We need a cross member for the landing frame of a 57 kg drone. It ties a left and a right leg together so they cannot spread.

Take the middle of its axis as datum, x along it. The legs are 30 mm aluminium tubes whose axes cross it at x ±285.6. Both lean 11° inward toward the top, in the plane of this axis. Each leg has a 4 mm hole facing the member's centre line, through which the air inside the member can escape into the leg. The leg itself vents at its foot, through an 8 mm hole into a skid with open ends.

Allow 0.8 kN of tension in a hard landing. Crews also lift by it: 300 N at the middle. It lives in rain and mud. Quantity: 800 a year.

Tension is slight, so the crew's lift sets the size: 300 N × 0.571 m / 4 = 43 N m. A 28 × 1.5 mm tube in 6061-T6 has a section modulus of 785 mm³ and sees 55 MPa. The landing adds 800 / 125 = 6 MPa. Tube also welds directly to the aluminium legs.

It is sawn to 557 mm, then notched at both ends with a 30 mm hole saw in a jig that holds the 11° lean, so each end follows its leg's surface. The blank stops 7 mm short of the legs' axes. The notch would otherwise run out into thin tips at the flanks, which would burn away under the torch.

The ends stay open toward the legs' vent holes. Hot air can then leave while the last seam is closed, and the finished welds keep mud out.

The model, in FreeCAD:

```python
"""Brace."""

import math
import FreeCAD as App
import Part
from FreeCAD import Vector

LEG_D = 30
SKID_D = 28
TUBE_WALL = 1.5
SKID_X = 360
SKID_Z = 25
LEG_LEAN = 11
BRACE_Z, COPE_LIP = 408, 7
BRACE_HALF = SKID_X - (BRACE_Z - SKID_Z) * math.tan(math.radians(LEG_LEAN))


def sin(degrees):
    return math.sin(math.radians(degrees))


def cos(degrees):
    return math.cos(math.radians(degrees))


def tube(d, x0, x1, wall=TUBE_WALL):
    at, way = Vector(x0, 0, 0), Vector(1, 0, 0)
    outer = Part.makeCylinder(d / 2, x1 - x0, at, way)
    inner = Part.makeCylinder(d / 2 - wall, x1 - x0, at, way)
    return outer.cut(inner)


brace = tube(SKID_D, -BRACE_HALF + COPE_LIP, BRACE_HALF - COPE_LIP)
up = Vector(-sin(LEG_LEAN), 0, cos(LEG_LEAN))
leg = Part.makeCylinder(LEG_D / 2, 2 * LEG_D, Vector(BRACE_HALF, 0, 0) - up * LEG_D, up)
for turn in (0, 180):
    brace = brace.cut(leg.rotated(Vector(0, 0, 0), Vector(0, 0, 1), turn))

result = brace.removeSplitter()
Part.show(result)
```
